A 10 kg combat robot spins its whole outer frame as a weapon. This part is the frame's rim, the part that strikes. One is needed a year.

Requirements, with radii from the rotor's axis:
- It joins six upright arms, 60° apart and 6.35 mm thick. Their feet span radii 266 to 295 mm, 24 mm above the floor.
- Each foot has an M3 thread at radius 286 and a key from 268 to 282, 6.35 mm wide and 4 mm high. The key must take the shear of a hit.
- The chassis inside reaches radius 224.5; keep at least 3 mm clear.
- Sweep no more than 340 mm radius, and stay 10 mm off the floor.
- Inertia at least 0.06 kg m², mass at most 1.4 kg.
- It runs at up to 1,850 rpm and must bite into opponents that close at 2.4 m/s.

A round rim would slide along an opponent, so the outside is a hexagon with a corner under each arm. Corners reach 300 mm and flats 260 mm, so the flats stand back by 40 mm. At 1,850 rpm a corner comes by every 5.4 ms, in which an opponent at 2.4 m/s closes by 13 mm: at full speed a corner bites no deeper than that, and the flats leave ample room for it. A hit lands where an arm backs it.

The opening is 457 mm, 4 mm clear of the chassis all round. At the flats 31 mm of metal remains. In 6.35 mm 6061-T6 the ring weighs 1.2 kg and has 0.076 kg m²; it hangs to 17.65 mm above the floor.

A laser cuts the outline and the opening. A router then makes a 3.4 mm screw hole and a blind pocket at each corner. The pockets are 14.3 by 6.6 mm and 4.3 mm deep: deeper than the key, so that the ring seats on the arm's foot. Their corner reliefs run out sideways, which lets the key's ends bear over their full width. The corners are rounded by only 1 mm.

CAD program (build123d, mm):

```python
"""Ring, drawn upside down: z = 0 is the face against the arms' feet, 24 mm above the floor, and +z points down to the floor."""

from build123d import *

PLATE = 6.35
RIBS = 6
RING_R = 300
RING_BORE = 457
RING_SCREW_R = 286
RING_TAB_R, RING_TAB_H = (268, 282), 4
TAB_PLAY, POCKET_W, POCKET_CUTTER = 0.3, 6.6, 2.5
CLEAR = {3: 3.4, 4: 4.5, 5: 5.5}


def tab_pockets(near, far):
    """The pockets for six tabs; the cutter runs out sideways at each corner, so that the ends bear in full."""
    length = far - near + TAB_PLAY
    with BuildSketch() as pockets:
        with PolarLocations((near + far) / 2, RIBS):
            Rectangle(length, POCKET_W)
            with GridLocations(length - POCKET_CUTTER, POCKET_W, 2, 2):
                Circle(POCKET_CUTTER / 2)
    return pockets.sketch


with BuildPart() as ring:
    with BuildSketch() as outline:
        RegularPolygon(RING_R, RIBS)
        fillet(outline.vertices(), 1)
        Circle(RING_BORE / 2, mode=Mode.SUBTRACT)
    extrude(amount=PLATE)
    with PolarLocations(RING_SCREW_R, RIBS):
        Hole(CLEAR[3] / 2)
    extrude(tab_pockets(*RING_TAB_R), amount=RING_TAB_H + TAB_PLAY, mode=Mode.SUBTRACT)

result = ring.part
```
